- Two of these carry the thumb of a prosthetic hand where the wearer swings it by hand, through 76 degrees. They must also hold it wherever it is left.
- Pin: stainless, 3.96 mm, fixed.
- Yoke: aluminium, 11 mm high, with a 5.5 mm bore from each end. It turns round the pin.
- Above and below, fixed flat faces are pressed toward the yoke with 310 N by a spring stack. One is anodised aluminium with a 4 mm hole, the other stainless steel, 9.2 mm wide, with a 5 mm hole.
- A wall stands 5.8 mm from the pin's axis. At the lower face, a rounded step on it comes within 4.84 mm of the axis.
- Needed hold: 0.5 N m in all, steady, without grease. Grips try to turn the thumb with up to 0.22 N m.
- Wear must be slow, since it slackens the springs.
- 600 a year.

Bearing and brake can be one piece if the bush's flange does the rubbing. Friction grows with radius, and the step on the wall allows 4.84 mm, so the flange is 9.5 mm across and clears it by 0.09 mm. Its mean friction radius is 3.6 mm. Two flanges under 310 N, at a dry friction of about 0.22, hold 2 x 310 N x 3.6 mm x 0.22 = 0.49 N m, over twice what a grip asks.

Dry phosphor bronze suits both faces, aluminium oxide and stainless steel. The pressure is only 310 N / 49 mm² = 6 MPa on the smaller face, which keeps wear slow. The flange is 0.75 mm thick.

The barrel is turned to 5.52 mm, a 0.02 mm press fit in the yoke, so that the flange turns with the thumb and slips only on the fixed face. It reaches 3.25 mm into the bore, with a 0.3 mm lead-in chamfer. The press closes the 4 mm bore by about 0.01 mm, so it runs on the pin with about 0.03 mm of play.

The model, in OpenSCAD:

```openscad
// Swing bush. Its origin is under the flange, whose face is the thumb's brake.

$fn = 96;

PRESS = 0.02;
BUSH_T = 0.75;
SWING_D = 4;
SWING_BUSH_D = 5.5;
SWING_BUSH_L = 4;
SWING_BUSH_FLANGE = 9.5;

bore = SWING_D / 2;
r = (SWING_BUSH_D + PRESS) / 2;
flange = SWING_BUSH_FLANGE / 2;
end = BUSH_T - SWING_BUSH_L;

// A half section (radius, z), revolved.
module turned(points) {
    rotate_extrude() polygon(points);
}

turned([
    [bore, BUSH_T],
    [flange, BUSH_T],
    [flange, 0],
    [r, 0],
    [r, end + 0.3],
    [r - 0.3, end],
    [bore, end]
]);
```
